An inductive switch, 12 mm across and with a 4 mm range, swings with a tilting box and must find its home position by passing a fixed target on the supporting arm. From the arm's flat inner face the switch's axis is 24 mm out and the box's side 45 mm; the switch looks up at the target from 203 mm below the tilt axis, with a gap of about 2 mm, and the arm has two M5 threads 28 mm apart, level with each other and 195 mm below that axis. Twenty a year are wanted, for a dry room, with no load but an occasional knock.

Inductive switches see steel at their full range, so the target is C45, milled from a sawn block and zinc plated.

It is a T: a 12 mm square bar on a foot. The bar ends 30 mm from the arm, which just covers the switch's face (24 + 6 mm) and stays 15 mm clear of the box. Its width equals the switch's. Centred on the threads, its underside is 201 mm below the tilt axis, which gives the 2 mm gap.

The foot is 40 × 12 mm and 8 mm thick. Counterbores 5 mm deep sink the M5 heads flush and leave 3 mm under them. The 3 mm radii where bar meets foot end 9 mm from the middle, and the counterbores begin at 9.25 mm, so their cutter meets only flat metal.

The model, in build123d:

```python
"""Pitch flag. The origin is on the arm's face, midway between the two threads; z points away from the arm, and y up to the tilt axis."""

import math
from typing import NamedTuple
from build123d import *

CLEARANCE = {3: 3.4, 4: 4.5, 5: 5.5, 6: 6.6, 8: 9, 10: 11}
COUNTERBORE = {4: 8, 5: 9.5}
SUNK_HEAD = 2.24  # ISO 10642, times the thread


class Screws(NamedTuple):
    """A set of screws. Their heads bear at z = seat and look toward +z (way 1) or -z; they pass grip before they take thread."""

    size: int
    length: int
    spots: list
    seat: float
    grip: float
    way: int = 1
    standard: str = "ISO4762"
    sink: float = 0  # depth of the counterbore

    def places(self, origin=0):
        return [Pos(x, y, self.seat - origin) * Rot(0 if self.way > 0 else 180, 0, 0) for x, y in self.spots]


def polar(radius, angle):
    return radius * math.cos(math.radians(angle)), radius * math.sin(math.radians(angle))


def ring_of(count, diameter, start=0):
    return [polar(diameter / 2, start + 360 * k / count) for k in range(count)]


HOME_FLAG_L = 30
BAR_W, BAR_FOOT_W, BAR_FOOT_T, BAR_ROOT_R = 12, 40, 8, 3
BAR_SCREWS = Screws(5, 16, ring_of(2, 28), 3, 3, sink=BAR_FOOT_T - 3)


def hole_form(*outline):
    """What a drill, tap or countersink takes out: (diameter, z) from the mouth down."""
    points = [(0, 0, outline[0][1])] + [(d / 2, 0, z) for d, z in outline]
    if outline[-1][0]:
        points.append((0, 0, outline[-1][1]))
    return Solid.revolve(Face(Wire.make_polygon(points)), 360, Axis.Z)


def clearance_holes(screws, origin=0):
    """The plain, counterbored or countersunk holes that a set of screws passes."""
    d, head = CLEARANCE[screws.size], SUNK_HEAD * screws.size
    if screws.standard == "ISO10642":
        mouth = [(head, 0), (d, (d - head) / 2)]
    elif screws.sink:
        mouth = [(COUNTERBORE[screws.size], screws.sink), (COUNTERBORE[screws.size], 0), (d, 0)]
    else:
        mouth = [(d, 0)]
    with Locations(*screws.places(origin)):
        add(hole_form(*mouth, (d, -screws.grip)), mode=Mode.SUBTRACT)


def rounded(points):
    """A face from corners (x, y) or (x, y, radius)."""
    face = Face(Wire.make_polygon([point[:2] for point in points]))
    for x, y, radius in (point for point in points if len(point) > 2):
        face = face.fillet_2d(radius, [face.vertices().sort_by_distance((x, y, 0))[0]])
    return face


def bar_outline(length):
    """The T of the flag, seen along y."""
    foot, bar = BAR_FOOT_W / 2, BAR_W / 2
    return [(-foot, 0), (foot, 0), (foot, BAR_FOOT_T), (bar, BAR_FOOT_T, BAR_ROOT_R), (bar, length), (-bar, length), (-bar, BAR_FOOT_T, BAR_ROOT_R), (-foot, BAR_FOOT_T)]


def tee_bar(length):
    """A square bar that stands on a foot with two screws."""
    extrude(Plane.XZ * rounded(bar_outline(length)), BAR_W / 2, both=True)
    clearance_holes(BAR_SCREWS)


with BuildPart() as flag:
    tee_bar(HOME_FLAG_L)

result = flag.part
```
